A rocker turns the sideways push of a front suspension rod into a lengthwise push on a shock absorber. It swings on a fixed vertical post, on two flanged ball bearings 5 x 8 x 2.5 mm with flanges 0.6 mm thick.

Take the post's axis and its shoulder as datum. The 5 mm journal offers 12 mm between the shoulder and the clamp on top. Inside the rocker, a spacer sleeve 5 x 6 x 7 mm stands between the bearings' inner rings and takes the clamp's force. On the left of the car, the shock's ball is 11 mm inboard of the axis and the rod's ball 11 mm ahead of it. Both ball centres are 9.1 mm above the shoulder, and both balls seat 4 mm below their centres with M3 threads. The right side is the mirror image, and one piece should serve both.

The shock moves 2.5 mm one way and 1.6 mm the other, with up to 82 N. Yearly need: 1600.

Two arms of 11 mm at a right angle give the rocker a line of symmetry at 45 degrees. Turned by 90 degrees it is its own mirror image, so one piece fits left and right.

It is milled from 7075 aluminium in two set-ups. The hub is 12 - 2 x 0.6 = 10.8 mm high, so the bearings' flanges fill the rest of the journal. Its bore is reamed to 7.99 mm for a light press on the outer rings, inside a wall of 1.3 mm.

The arms are one 4.5 mm plate at the hub's lower end, with its top 5.1 mm above the shoulder, where the balls seat. The ball centres then lie between the two bearings, so neither load overhangs them. The M3 holes go right through the plate and keep 2.1 mm of metal to its outer edges. The swing is small, about 13 degrees one way and 8 the other.

The model, in CadQuery:

```python
"""Front rocker.

z = 0 is the hub's lower end, 0.6 mm above the post's shoulder.
On the left of the car, x points inboard and y ahead.
"""

import cadquery as cq

ROCKER_SEAT = 7.99
ROCKER_FLANGE = 0.6
POST_STEP = 13
POST_H = 25
ROCKER_ARM = 11
ROCKER_T = 4.5

HUB_H = POST_H - POST_STEP - 2 * ROCKER_FLANGE
HUB_R = 5.3
ROCKER_EDGE, ROCKER_TIP = -HUB_R - 0.3, ROCKER_ARM + 3.6
ROCKER_HOLES = [(ROCKER_ARM, 0), (0, ROCKER_ARM)]

plate = (
    cq.Workplane("XY")
    .polyline([(ROCKER_EDGE, ROCKER_EDGE), (ROCKER_TIP, ROCKER_EDGE), (ROCKER_TIP, 3.5), (3.5, ROCKER_TIP), (ROCKER_EDGE, ROCKER_TIP)])
    .close()
    .extrude(ROCKER_T)
    .edges("|Z")
    .fillet(4.5)
    .faces(">Z")
    .workplane(origin=(0, 0, 0))
    .pushPoints(ROCKER_HOLES)
    .hole(3)
)
hub = cq.Workplane("XY").circle(HUB_R).extrude(HUB_H)

result = (
    plate.union(hub)
    .faces(">Z")
    .workplane(origin=(0, 0, 0))
    .hole(ROCKER_SEAT)
)
```
